- Closes the top of a gym machine's weight tower, and comes off for service.
- Datum: the tower's middle, and the floor.
- The side skins end on a cylinder of 900 mm radius, its axis running front to back, with the crown at 1,798 mm. The finished tower must be 1,800 mm high.
- In plan the sides end in half circles of 62 mm radius, centred 358 mm either side of the middle. Front and back bow out to 78 mm at the middle.
- That bow is two headers of 1.5 mm steel, one in front and one behind, which reach down to 1,505 mm. They are welded to the cover's underside and come off with it.
- Two lugs with M6 threads lie just under the arch, 335 mm either side of the middle.
- It should hide the joint below it. Wiped daily.
- 1,000 a year.

The skins' top edges are already an arch, so the cover is one sheet rolled to the same 900 mm radius. It is 2 mm steel, which brings the crown to exactly 1,800 mm. Curved in one direction only, it can be laser cut flat and put through rolls. A domed cover would need a press tool that 1,000 a year would hardly repay.

In plan it follows the tower, but stands 2 mm proud at the round ends and 4 mm at the middle of the bowed faces. That small overhang hides the joint and takes up errors in the skins. It makes the cover 844 mm long and 164 mm wide.

Two 8 mm holes over the lugs take M6 screws with 1 mm to spare all round, so two screws free it, headers and all. The steel is S235, powder coated once the headers are welded on. The model doesn't have the headers yet, only the cover's sheet.

The laser leaves the edges square, and they stand proud where a hand wipes daily. Left so, they could cut the hand, and the powder would be thin on them. So the flat blank goes through an edge-rounding machine before it is rolled, which deburrs it and rounds its edges to about 0.5 mm on both faces. The model shows the sheet as cut, and a comment in it asks for the rounding.

The model, in FreeCAD:

```python
"""Top cover."""

from math import asin, cos, sin, sqrt

import FreeCAD as App
import Part
from FreeCAD import Vector

TOWER_H = 1800
ARCH_R = 900
BOW_Y = 76
HALF_W, SIDE_R, SIDE_FLAT, SKIN_T = 310, 62, 48, 2
FASCIA_T = 1.5
FASCIA_GAP = 0.5
CAP_SCREW_X = 335
SIDE_X = HALF_W + SIDE_FLAT
ARCH_Z = TOWER_H - SKIN_T - ARCH_R
FASCIA_Y = BOW_Y + FASCIA_GAP + FASCIA_T


def tower_plan():
    """Round ends and bowed faces, a little proud of the sides and headers."""
    r = SIDE_R + 2
    bow = FASCIA_Y + 4
    return [
        Part.Arc(Vector(-HALF_W, -r, 0), Vector(0, -bow, 0), Vector(HALF_W, -r, 0)).toShape(),
        Part.makeLine(Vector(HALF_W, -r, 0), Vector(SIDE_X, -r, 0)),
        Part.Arc(Vector(SIDE_X, -r, 0), Vector(SIDE_X + r, 0, 0), Vector(SIDE_X, r, 0)).toShape(),
        Part.makeLine(Vector(SIDE_X, r, 0), Vector(HALF_W, r, 0)),
        Part.Arc(Vector(HALF_W, r, 0), Vector(0, bow, 0), Vector(-HALF_W, r, 0)).toShape(),
        Part.makeLine(Vector(-HALF_W, r, 0), Vector(-SIDE_X, r, 0)),
        Part.Arc(Vector(-SIDE_X, r, 0), Vector(-SIDE_X - r, 0, 0), Vector(-SIDE_X, -r, 0)).toShape(),
        Part.makeLine(Vector(-SIDE_X, -r, 0), Vector(-HALF_W, -r, 0)),
    ]


def under_arch(radius):
    """A cylinder whose top is the arch that the cover lies on."""
    return Part.makeCylinder(
        radius, 4 * BOW_Y, Vector(0, -2 * BOW_Y, ARCH_Z), Vector(0, 1, 0)
    )


def project(point, height):
    """Plan point on the arch, carried along the arch radius to a level plane."""
    x = point.x * height / sqrt(ARCH_R**2 - point.x**2)
    return Vector(x, point.y, ARCH_Z + height)


def curve_through(points):
    """Smooth edge, with evenly spaced parameters."""
    curve = Part.BSplineCurve()
    curve.interpolate(Points=points, Parameters=[float(i) for i in range(len(points))])
    return curve.toShape()


def radial_block(low, high):
    """The tower plan between two levels, with walls square to the arch."""
    bottom, top, faces = [], [], []
    for edge in tower_plan():
        straight = isinstance(edge.Curve, Part.Line)
        points = edge.discretize(Number=2 if straight else 33)
        a = [project(p, low) for p in points]
        b = [project(p, high) for p in points]
        if straight:
            bottom.append(Part.makeLine(a[0], a[1]))
            top.append(Part.makeLine(b[0], b[1]))
            faces.append(Part.Face(Part.makePolygon([a[0], a[1], b[1], b[0], a[0]])))
        else:
            bottom.append(curve_through(a))
            top.append(curve_through(b))
            faces.append(Part.makeRuledSurface(bottom[-1], top[-1]))
    faces.append(Part.Face(Part.Wire(bottom)))
    faces.append(Part.Face(Part.Wire(top)))
    return Part.Solid(Part.Shell(faces))


arch = under_arch(ARCH_R + SKIN_T).cut(under_arch(ARCH_R))
# Edges are shown as cut: deburr and round them to 0.5 mm on both faces, before rolling and coating
cover = arch.common(radial_block(ARCH_R - 200, ARCH_R + 100))

tilt = asin(CAP_SCREW_X / ARCH_R)
for angle in (tilt, -tilt):
    cover = cover.cut(
        Part.makeCylinder(
            8 / 2, ARCH_R + 200, Vector(0, 0, ARCH_Z), Vector(sin(angle), 0, cos(angle))
        )
    )

result = cover
Part.show(result)
```
